Upper half of a left-hand knee brace between a folding table's rail and its leg.

- Datum: rail pivot on the link's outboard face; x toward the knee, z inboard, "up" along -y (right-handed axes).
- Rail pivot, x = 0: 7 mm rivet, free to turn; 14 mm spacer on the outboard face.
- Knee, x = 170: 7 mm rivet, free to turn, its 9.5 mm 90° head sunk in the outboard face.
- Lower link: 19 mm wide, at z 4.3 to 9.0; from 27 to 31 mm past the knee its lower edge widens to 12.7 mm from the centreline. This link must stop it 2.6° past straight, toward "up", and also when folded, swung down and back to 3.3° short of parallel.
- A wire ring, 25 mm inside vertically and 12.5 mm across, slides from x = 9 to 195 and must never come off the lower end. Locked, its upper run bears 13.9 mm above the pivots' line.
- Load: 1500 N, push or pull. Outdoors.
- Two per table: 100,000 a year.

One stamping can be strut, stop and ring track if it is an angle section. I use 2.66 mm S355MC strip from a progressive die; the 2.2 mm inside bend radius needs that cold-forming grade.

The flange runs along the upper edge. Its outer face, 13.9 mm above the pivots, carries the ring. Its inner face, at 11.2 mm, is the knee's stop: the lower link's 9.5 mm half width, turned 2.6° over a tail of 36 mm, reaches 9.5 + 36 × sin 2.6° = 11.1 mm. Folded, the lower link's wide edge comes up against the same face, 27 mm back from the knee: 12.7 × cos 3.3° − 27 × sin 3.3° = 11.1 mm. The flange is 9 mm deep, so it covers the lower link's full thickness.

Past the knee the tail flares to about 27 mm overall, more than the ring's 25 mm, so the ring cannot leave. Both holes are 7.3 mm. The knee's has a 10.7 mm countersink, which sinks the head almost flush, for the ring to pass, with 0.4 mm of end play. A shallow waist narrows the link at mid-length.

The model, in CadQuery:

```python
"""Left upper link. An angle section: its flange carries the ring and stops the knee, both open and folded."""

import cadquery as cq

UPPER_L = 170
FLANGE_Y = 9
KNEE_R = 8
TAIL = 36
UPPER_T, LOWER_T, BEND_R, FLANGE_AT = 2.66, 4.76, 2.2, 2
LINK_R, NOSE_R, BLEND_R = 1.5, 7.5, 20
WAIST, WAIST_Y, WAIST_RAMP = (74, 107), 6, 8
FLARE_AT, FLARE_R, TAIL_Y = 21, 70, 14  # the tail flares wider than the ring, and keeps it on
RIVET_HEAD_D = 9.5
PIN_HOLE = 7.3
RIM = 0.2
END_PLAY = 0.4
WASHER_T = 1.6
PACK = UPPER_T + WASHER_T + LOWER_T
HEAD_SINK = RIVET_HEAD_D + 2 * (RIM + END_PLAY)


def upper_plan():
    """Corners (x, y, radius) of the upper link's plate, up to the bend of its flange."""
    end = UPPER_L + TAIL
    waist = [(WAIST[0], -KNEE_R), (WAIST[0] + WAIST_RAMP, -WAIST_Y), (WAIST[1] - WAIST_RAMP, -WAIST_Y), (WAIST[1], -KNEE_R)]
    tail = [(UPPER_L + FLARE_AT, -KNEE_R, FLARE_R), (end, -TAIL_Y, LINK_R), (end, FLANGE_Y, 0)]
    return [(-KNEE_R, -KNEE_R, NOSE_R), *[(*c, BLEND_R) for c in waist], *tail, (-KNEE_R, FLANGE_Y, NOSE_R)]


def rounded(corners):
    plan = cq.Sketch().polygon([c[:2] for c in [*corners, corners[0]]])
    for x, y, r in corners:
        if r:
            plan = plan.reset().vertices(cq.selectors.NearestToPointSelector((x, y, 0))).fillet(r)
    return plan.reset()


hand = -1
flange_l = UPPER_L + TAIL - FLANGE_AT

plate = (
    cq.Workplane("XY")
    .placeSketch(rounded(upper_plan()))
    .extrude(UPPER_T)
    .faces("<Z")
    .workplane(origin=(0, 0, 0))
    .hole(PIN_HOLE)
    .faces("<Z")
    .workplane(origin=(UPPER_L, 0, 0))
    .cskHole(PIN_HOLE, HEAD_SINK, 90)
)

bend = (
    cq.Workplane("XZ", origin=(FLANGE_AT, FLANGE_Y, 0))
    .rect(flange_l, UPPER_T, centered=False)
    .revolve(90, (0, UPPER_T + BEND_R), (1, UPPER_T + BEND_R))
)

flange = (
    cq.Workplane("XY", origin=(FLANGE_AT, FLANGE_Y + BEND_R, UPPER_T + BEND_R))
    .box(flange_l, UPPER_T, PACK - UPPER_T - BEND_R, centered=False)
    .edges("|Y and >Z")
    .fillet(LINK_R)
)

part = plate.union(bend).union(flange)
if hand < 0:
    part = part.mirror("XZ")

result = part
```
